Seven of these per network jack, so 14,000,000 a year. Six carry a coil's lead down to the main board, under 0.1 A, and the seventh is unused but soldered like the rest. 0–70 C.

Along the pin's axis, z from the jack's top: the pin is pushed into a PPS block from its rim at z 7.2. The hole is 0.39 square to z 9.6, with a funnel at the rim, then 0.47 square to 13.3. The main board lies at z 13.6, is 1.6 thick and has plated 0.9 holes; the pin is wave soldered and should show about 2 mm beyond. On the other side of the rim, a 0.1 mm enamelled wire is wound on it and dip soldered, about 1 mm clear of the plastic. Below the pin, live metal of the cable side reaches up to z 4.1, and must stay 1.5 away. The nearest pin in the same row is 2.54 off. It mustn't creep back out of the block when it meets the main board.

A square section suits both jobs: its corners bite on the wound wire, and it can be stamped from brass strip on a carrier, with tin over nickel for soldering. At 0.45 it measures 0.64 over the corners, so it drops freely into the 0.9 hole.

It runs from z 5.6 to 17.4. The lower end stays 1.5 from the cable side's metal, and the upper end stands 2.2 beyond the main board.

A shoulder 1.1 wide and 0.45 high stops it on the rim, so all pins end level. It leaves a post of 1.15 for the wire.

In the narrow part of the hole the shank has 0.06 of interference. Two pairs of barbs, each 0.1 proud, slope towards the way in and bite against coming back. Both ends narrow on two sides to 0.29 over 0.3 mm, to find the block's funnel and the board's hole.

CAD program (FreeCAD, mm):

```python
"""Board pin. z 0 is its lower end, which lies at z 5.6 from the jack's top; the main board's end points up."""

import FreeCAD as App
import Part
from FreeCAD import Vector

BARB = 0.1
BARB_L = 0.35
PIN = 0.45
PIN_TOP = 17.4
PIN_POINT = (0.08, 0.3)
RIM_Z = 7.2
POST_END = 5.6
SHOULDER = (1.1, 0.45)
BARB_ZS = (0.5, 1.2)
BOARD_PIN = (POST_END, PIN_TOP)


def both_sides(half):
    """An outline that is symmetric about its second axis, from its right half."""
    return half + [(-a, b) for a, b in reversed(half)]


def pin_side(low, high):
    """Half of a pin's outline, with its shoulders and barbs."""
    (inset, point), (width, height), side = PIN_POINT, SHOULDER, PIN / 2
    z = RIM_Z - height
    points = [(side - inset, low), (side, low + point)]
    points += [(side, z), (width / 2, z), (width / 2, z + height), (side, z + height)]
    for z in BARB_ZS:
        points += [(side, RIM_Z + z), (side + BARB, RIM_Z + z), (side, RIM_Z + z + BARB_L)]
    return [(y, z - low) for y, z in points + [(side, high - point), (side - inset, high)]]


outline = [Vector(-PIN / 2, y, z) for y, z in both_sides(pin_side(*BOARD_PIN))]
profile = Part.Face(Part.makePolygon(outline + outline[:1]))
result = profile.extrude(Vector(PIN, 0, 0))
Part.show(result)
```
